- Front and left side of an upright hollow mast, 1,950 mm long. A 47 kg film carriage climbs it.
- Datum: front face x = 0, centreline y = 0, foot s = 0. Outside 150 x 150.
- Right side piece: inner face y = 72.
- Trolley, 94 wide, comes out at the rear. Its 49 mm rollers, at x = 122 and y = -53 to -69, run between a rail (face x = 97) and this part.
- Front: gearbox at s = 1,880, spigot 30, four M8 at ±31; chain stud M12 at s = 70 ±12; control box M5 at y = -50 and 15, s = 980 and 1,278; its cables, 25 mm, at (-55, 1,095), (-55, 1,132), (55, 1,064); M16 glands at y = -55, s = 322, 360, 1,682.
- Left: locking pin 10.8 at x = 69, s = 46; cap M6 at x = 30 and 111, s = 1,932; earth M6 at (68, 315); striker M5 at x = 124, s = 1,817 and 1,840.
- Rear: striker M4 at y = -65, s = 28 and 48.
- Load: film pull 146 N sideways, 1.2 m above the upper support and 0.26 m behind the front face.
- 200 a year.

The mast must be hollow, smooth inside for rollers and open at the rear. A full lipped channel this deep can't be bent, as no punch reaches into it. So this piece is the front, the left side and one lip, and the right side is welded on afterwards.

Sheet of 3 mm S235 puts the lip's inner face at x = 147. That leaves 50 mm to the rail, so a 49 mm roller has 1 mm of play. The lip ends at y = -50, 3 mm clear of the trolley. The front stops at y = 72, where the side piece covers its edge.

Bending is slight: 146 N x 1.2 m = 175 N m on the closed-up mast is about 2 MPa. The pull also twists the mast, which is soft in twist because its rear is open. It acts 0.33 m from the section's shear centre, which lies 0.07 m ahead of the front, and 146 N x 0.33 m = 48 N m makes about 33 MPa of shear. S235 bears about 135. The twist is 9 degrees over the 1.2 m at most, and turns the carriage about an upright axis, so its film rollers stay plumb. Threads matter more, and 3 mm gives an M5 almost four turns. The chain stud gets a slot, so that the chain can be tightened. The openings are laser-cut flat, save the two 25 mm holes at y = -55 and the M4 holes in the lip. Those end about 5 mm from the inside of a bend, where this sheet wants 9 mm for a hole to keep its shape, so they are drilled after bending. The cut edges that hands meet are broken before welding and coating.

The model, in OpenSCAD:

```openscad
// Mast. The front and the left side; the right side is welded on, as no punch reaches into so deep a lipped channel

$fn = 96;
eps = 0.1;

CLEAR_6 = 6.6;
CLEAR_8 = 9;
CLEAR_10 = 11;
GROMMET = 25;
MAST_L = 1950;
MAST_D = 150;
MAST_HALF = 75;
MAST_T = 3;
LIP_Y = 50;
LOCK = [69, 46];
EARTH_STUD = [68, 315];
CAP_SCREWS = [30, 111];
END_SCREW = 18;
STRIKER_X = 124;
STRIKER_SCREWS = [1817, 1840];
LOW_STRIKER_Y = -65;
LOW_STRIKER_SCREWS = [28, 48];
CHAIN_PITCH = 12.7;
CHAIN_LINKS = 302;
TEETH = 17;
CHAIN_RUN = (CHAIN_LINKS - TEETH) / 2 * CHAIN_PITCH;
DRIVE_S = 1880;
GEARBOX_BOLT = 31;
IDLER_S = DRIVE_S - CHAIN_RUN;
CABLE_Y = 55;  // the fixed cables run in the mast's left front corner, outside the chain
GLANDS = [[-CABLE_Y, 360], [-CABLE_Y, 322], [-CABLE_Y, 1682]];
BOX_PORTS = [[-CABLE_Y, 1095], [-CABLE_Y, 1132], [CABLE_Y, 1064]];
CASE_S = [940, 1318];
CASE_SCREWS = [for (y = [-50, 15], s = [CASE_S[0] + 40, CASE_S[1] - 40]) [y, s]];


module circles(d, places) {
    for (p = places) translate(p) circle(d = d);
}

module rounded(size, r) {
    offset(r = r) offset(delta = -r) square(size);
}

// The section of the bent sheet
module section() {
    intersection() {
        difference() {
            translate([0, -MAST_HALF]) rounded([MAST_D, 2 * MAST_D], 2 * MAST_T);
            translate([MAST_T, MAST_T - MAST_HALF]) rounded([MAST_D - 2 * MAST_T, 2 * MAST_D], MAST_T);
        }
        translate([0, -MAST_HALF]) union() {
            square([MAST_D / 2, 2 * MAST_HALF - MAST_T]);
            square([MAST_D, MAST_HALF - LIP_Y]);
        }
    }
}

// Openings in the wall at x = 0, drawn as (y, z)
module wall_openings() {
    hull() circles(12.5, [for (s = [-12, 12]) [0, IDLER_S + s]]);
    translate([0, DRIVE_S]) {
        circle(d = 30.3);
        circles(CLEAR_8, [for (y = [-1, 1], s = [-1, 1]) GEARBOX_BOLT * [y, s]]);
    }
    circles(16.4, GLANDS);
    circles(GROMMET, BOX_PORTS);
    circles(5, CASE_SCREWS);
}

// Holes in the wall at y = -MAST_HALF, placed by (x, z)
module side_holes(d, places) {
    for (p = places)
        translate([p[0], -MAST_HALF - eps, p[1]])
            rotate([-90, 0, 0]) cylinder(d = d, h = MAST_T + 2 * eps);
}

module mast_side_holes() {
    side_holes(CLEAR_10, [LOCK]);
    side_holes(CLEAR_6, [for (x = CAP_SCREWS) [x, MAST_L - END_SCREW]]);
}

module mast() {
    difference() {
        linear_extrude(MAST_L) section();
        translate([-eps, 0, 0]) rotate([90, 0, 90])
            linear_extrude(MAST_T + 2 * eps) wall_openings();
        mast_side_holes();
        side_holes(CLEAR_6, [EARTH_STUD]);
        side_holes(5, [for (s = STRIKER_SCREWS) [STRIKER_X, s]]);
        for (s = LOW_STRIKER_SCREWS)
            translate([MAST_D + eps, LOW_STRIKER_Y, s])
                rotate([0, -90, 0]) cylinder(d = 4, h = MAST_T + 2 * eps);
    }
}

mast();
```
